A desktop assembly robot has an operator console with a leaning face and rounded front corners. This part closes its left side and turns the corner to the front; 300 are needed a year. Measure x inward from the left side plane, y rearward from the front plane and z up from the console's underside: the face's outer surface rises from y 0, z 31 to y 91.4, z 164, then runs level to y 108, where the robot's side cover begins, and its corner is cut to a 50 mm radius in plan. The floor's rim lies 1.52 mm inside both planes with a 48.5 mm corner, and the recess of a connector plate starts at x 82; these neighbours are 1.52 mm mild steel, and the finished corner must look like one piece, indoors and under hands.

The corner has to meet a face, a floor and a connector plate without visible joints, so the cheek is of the same 1.52 mm steel, which welds to them and can be ground flush and powder coated. A pressed corner would need a tool for only 300 a year.

One laser-cut blank is rolled to a 50 mm outside radius. It keeps 58 mm of straight side behind the roll and 32 mm of front, ending at the connector plate. Its height falls from 162.5 mm at the rear to about 30 mm at the front, following the underside of the leaning face.

Round the corner that top edge becomes a curve in the flat blank, which costs a laser nothing. The edge stays square to the sheet, as the laser leaves it. The small misfit across the thickness, where the face leans over the curve, is left to the weld.

CAD program (FreeCAD, mm):

```python
"""Left cheek, in the robot's coordinates: the brief's zero point is at x -380, y -384, z 25, and its axes run the same way.
It is drawn as the right cheek and mirrored."""

import math
import FreeCAD as App
import Part
from FreeCAD import Vector

SHEET = 1.52
BEND_R = 1.5
BASE_HALF = 380
BASE_FRONT = -384
SEAM_Y = -276
SHELL_Z = 25
DECK_TOP = 189
FRAME_OUT = BASE_HALF - SHEET
CONSOLE_LEAN, CONSOLE_R, LIP_TOP = 34.5, 50, 56
LEAN_SIN, LEAN_COS = math.sin(math.radians(CONSOLE_LEAN)), math.cos(math.radians(CONSOLE_LEAN))
SLOPE_L = (DECK_TOP - LIP_TOP) / LEAN_COS
BROW_Y = BASE_FRONT + SLOPE_L * LEAN_SIN
PORT_X = 248
PORT_W = 100

side = -1

centre = Vector(BASE_HALF - CONSOLE_R, BASE_FRONT + CONSOLE_R, 0)


def under_face(y):
    return LIP_TOP + ((y - BASE_FRONT) * LEAN_COS - SHEET) / LEAN_SIN


def edge_z(angle):
    s = math.sin(math.radians(angle))
    return under_face(centre.y - CONSOLE_R * s + SHEET * LEAN_COS * s * s)


def corner_point(radius, angle, z):
    """A point around the corner's centre: angle 0 is at the side, 90 at the front."""
    a = math.radians(angle)
    return centre + Vector(radius * math.cos(a), -radius * math.sin(a), z)


# The bent sheet, seen from above
end = PORT_X + PORT_W / 2
inner_r = CONSOLE_R - SHEET
outer = [corner_point(CONSOLE_R, angle, SHELL_Z) for angle in (90, 45, 0)]
inner = [corner_point(inner_r, angle, SHELL_Z) for angle in (0, 45, 90)]
outline = Part.Wire(
    [Part.makeLine(Vector(end, BASE_FRONT, SHELL_Z), outer[0]), Part.Arc(*outer).toShape()]
    + Part.makePolygon([outer[2], Vector(BASE_HALF, SEAM_Y, SHELL_Z), Vector(FRAME_OUT, SEAM_Y, SHELL_Z), inner[0]]).Edges
    + [Part.Arc(*inner).toShape()]
    + Part.makePolygon([inner[2], Vector(end, BASE_FRONT + SHEET, SHELL_Z), Vector(end, BASE_FRONT, SHELL_Z)]).Edges
)
cheek = Part.Face(outline).extrude(Vector(0, 0, DECK_TOP - SHEET - SHELL_Z))

# The space above the leaning console, with the bend at the brow
brow = BROW_Y + SHEET * (1 - LEAN_SIN) / LEAN_COS
top = DECK_TOP - SHEET
half_bend = math.radians(90 - CONSOLE_LEAN) / 2
tangent = BEND_R * math.tan(half_bend)
bend_start = Vector(0, brow - tangent * LEAN_SIN, top - tangent * LEAN_COS)
bend_mid = Vector(0, brow + tangent - BEND_R * math.sin(half_bend), top - BEND_R + BEND_R * math.cos(half_bend))
bend_end = Vector(0, brow + tangent, top)
slope_start = Vector(0, centre.y, edge_z(0))
above = Part.Wire(
    [Part.makeLine(slope_start, bend_start), Part.Arc(bend_start, bend_mid, bend_end).toShape()]
    + Part.makePolygon([bend_end, Vector(0, SEAM_Y, top), Vector(0, SEAM_Y, DECK_TOP), Vector(0, BASE_FRONT, DECK_TOP),
                        Vector(0, BASE_FRONT, edge_z(0)), slope_start]).Edges
)
cheek = cheek.cut(Part.Face(above).extrude(Vector(BASE_HALF + 1, 0, 0)))

# The front, down to the lip
cheek = cheek.cut(Part.makeBox(centre.x, centre.y - BASE_FRONT + 1, DECK_TOP - edge_z(90),
                               Vector(0, BASE_FRONT - 1, edge_z(90))))

# The top edge around the corner
sections = []
for angle in range(0, 91, 10):
    z = edge_z(angle)
    sections.append(Part.makePolygon([
        corner_point(CONSOLE_R - 5, angle, z),
        corner_point(CONSOLE_R + 5, angle, z),
        corner_point(CONSOLE_R + 5, angle, z + 100),
        corner_point(CONSOLE_R - 5, angle, z + 100),
        corner_point(CONSOLE_R - 5, angle, z),
    ]))
cheek = cheek.cut(Part.makeLoft(sections, True, False, False, 8))

if side < 0:
    cheek = cheek.mirror(Vector(0, 0, 0), Vector(1, 0, 0))

result = cheek
Part.show(result)
```
